A coloured band closes the top of a laboratory cabinet's front, above its panels. 150 a year.

Datum: on the bench at the cabinet's left side, 52 mm behind its left front corner; x right, y back, z up.
- Visible face flush with the panels, on the line (0, -52), (180, -52), (232, 0), (615, 0).
- The steel frame behind it lies 1.9 mm further back.
- Height from z = 538 to 570; the panels end at 537.5.
- The frame has 4.8 mm holes at x = 40, 140, 275 and 405, z = 554, reached from behind.
- Stand-offs 25.4 mm across are pulled against the band by M8 screws at x = 250, 372, 543 and 576, z = 554.
- No fastener of its own may show. Splashes of solvent are wiped off.

The band has to lie flush in a 1.9 mm gap, so it is one strip of 1.9 mm steel, laser cut, bent twice by 45° and powder coated. The inside bend radius is 2 mm.

To keep the face clean, it is held from behind, by press-in M4 studs in four 4 mm holes on the middle line. They are pressed in from the front until their heads are flush, and before the strip is coated, so that the powder covers the heads; caps keep it off the threads, or the nuts would jam. A faint ring can still show unless the rims are filled and sanded first. Two studs sit left of the bends and two right of them, so any bending error shifts them against each other. The frame's 4.8 mm holes leave 0.4 mm all round for that.

There is no stud near the right end. The stand-offs at x = 543 and 576 clamp the strip there, through 9 mm holes.

The part in CadQuery (millimetres):

```python
"""Top trim."""

import math
import cadquery as cq

CLEAR = {8: 9.0}  # ISO 273 medium
SHEET = 1.9
BEND = 2

WIDTH = 615
HEIGHT = 570
NOSE_Y, FACET_X = -52, 180  # the control section stands forward and returns by a facet of 45 degrees
FRONT_LINE = [(0, NOSE_Y), (FACET_X, NOSE_Y), (FACET_X - NOSE_Y, 0), (WIDTH, 0)]
BAND_Z = 538
BAND_LINE = 554
BAND_STUDS = [(x, 0) for x in (40, 140, 275, 405)]
ROD_X, SHORT_ROD_X = (250, 372), 576
STANDOFFS = [(x, 0) for x in ROD_X]
BEAM_STANDOFFS = [(x, 0) for x in (543, SHORT_ROD_X)]

# the rear face of the sheet, its corners shifted along x by the 45 degree bends
SHIFT = SHEET * math.tan(math.radians(22.5))
REAR_LINE = [
    (0, NOSE_Y + SHEET),
    (FACET_X - SHIFT, NOSE_Y + SHEET),
    (FACET_X - NOSE_Y - SHIFT, SHEET),
    (WIDTH, SHEET),
]

trim = (
    cq.Workplane("XY", origin=(0, 0, BAND_Z))
    .polyline(FRONT_LINE + REAR_LINE[::-1])
    .close()
    .extrude(HEIGHT - BAND_Z)
)

# each bend has its inner radius on one face and its outer radius on the other
for (x, y), radius in (
    (FRONT_LINE[1], BEND + SHEET),
    (REAR_LINE[1], BEND),
    (FRONT_LINE[2], BEND),
    (REAR_LINE[2], BEND + SHEET),
):
    corner = cq.selectors.NearestToPointSelector((x, y, (BAND_Z + HEIGHT) / 2))
    trim = trim.edges("|Z").edges(corner).fillet(radius)

trim = (
    trim.copyWorkplane(cq.Workplane("XZ", origin=(0, NOSE_Y, BAND_LINE)))
    .pushPoints(BAND_STUDS)
    .hole(4)
    .copyWorkplane(cq.Workplane("XZ", origin=(0, NOSE_Y, BAND_LINE)))
    .pushPoints(STANDOFFS + BEAM_STANDOFFS)
    .hole(CLEAR[8])
)

result = trim
```
